At up to 18,000 rpm, this pinion passes a small motor's torque, 1.4 mN m at stall, to the first wheel of a servo's gear train. The wheel has 30 teeth of module 0.3, 20° pressure angle and a profile shift of -0.5; its axis is 5.7 mm away. Measured from the shaft's free end, the wheel's teeth lie 0.2 to 1.0 mm down. The shaft is 1 mm in diameter, knurled to 1.015 mm from 0.2 to 1.5 mm below its free end. Motor and pinion enter together through a 3.96 mm hole, whose upper edge is 1.4 mm below the shaft's end. The train is greased, and 100,000 are needed a year.

The centre distance fixes the tooth count: 2 x 5.7 / 0.3 - 30 = 8. So few teeth would be undercut, and a shift of +0.5 nearly cures that while matching the wheel. At the full 3.3 mm diameter the tips would be pointed, so they are cut to 3.2 mm, which leaves a 0.09 mm land and passes the hole with 0.38 mm a side.

The tooth force is only 1.4 / 1.2 = 1.2 N, so free-cutting brass is enough. It is turned from bar, reamed and hobbed.

The pinion is 1.5 mm long although the wheel's face is 0.8 mm: the extra length grips the shaft and allows for end float. The 1 mm bore presses over the knurl and leaves 0.47 mm of metal under the tooth roots. A small countersink guides the shaft in.

The part in CadQuery (millimetres):

```python
"""Motor pinion. Its end toward the motor is z = 0, 1.5 mm below the shaft's free end; z runs toward that end."""

import math
import cadquery as cq

stage_1 = (8, 30)
module = 0.3
pressure_angle = 20
shift = 0.5  # pinions outward, wheels inward
topping = 0.1  # off the pinions' diameter, for a tip land
backlash = 0.025  # off each gear
edge_break = 0.1
motor_pinion_face = 1.5
motor_shaft_d = 1


def polar(r, angle):
    return r * math.cos(angle), r * math.sin(angle)


def tip_d(teeth, x):
    return module * (teeth + 2 + 2 * x) - topping * (x > 0)


def toothed(teeth, x):
    """Involute outline with profile shift x; one tooth stands on +x."""
    alpha = math.radians(pressure_angle)
    pitch_r = module * teeth / 2
    base_r, tip_r = pitch_r * math.cos(alpha), tip_d(teeth, x) / 2
    root_r = pitch_r - (1.25 - x) * module
    involute = lambda a: math.tan(a) - a
    at_pitch = (module * (math.pi / 2 + 2 * x * math.tan(alpha)) - backlash) / (2 * pitch_r)
    half = lambda r: at_pitch + involute(alpha) - involute(math.acos(min(base_r / r, 1)))
    foot_r = root_r + (0.4 - 0.2 * x) * module  # where the flank runs into the root's round
    radii = [foot_r + (tip_r - foot_r) * k / 5 for k in range(6)]
    step = 2 * math.pi / teeth
    outline = cq.Workplane("XY").moveTo(*polar(foot_r, -half(foot_r)))
    for k in range(teeth):
        rising = [polar(r, k * step - half(r)) for r in radii]
        falling = [polar(r, k * step + half(r)) for r in reversed(radii)]
        outline = (
            outline.spline(rising[1:], includeCurrent=True)
            .threePointArc(polar(tip_r, k * step), falling[0])
            .spline(falling[1:], includeCurrent=True)
            .threePointArc(polar(root_r, (k + 0.5) * step), polar(foot_r, (k + 1) * step - half(foot_r)))
        )
    return outline.close()


result = (
    toothed(stage_1[0], shift)
    .extrude(motor_pinion_face)
    .faces("<Z")
    .workplane(origin=(0, 0, 0))
    .cskHole(motor_shaft_d, motor_shaft_d + 2 * edge_break, 90)
)
```
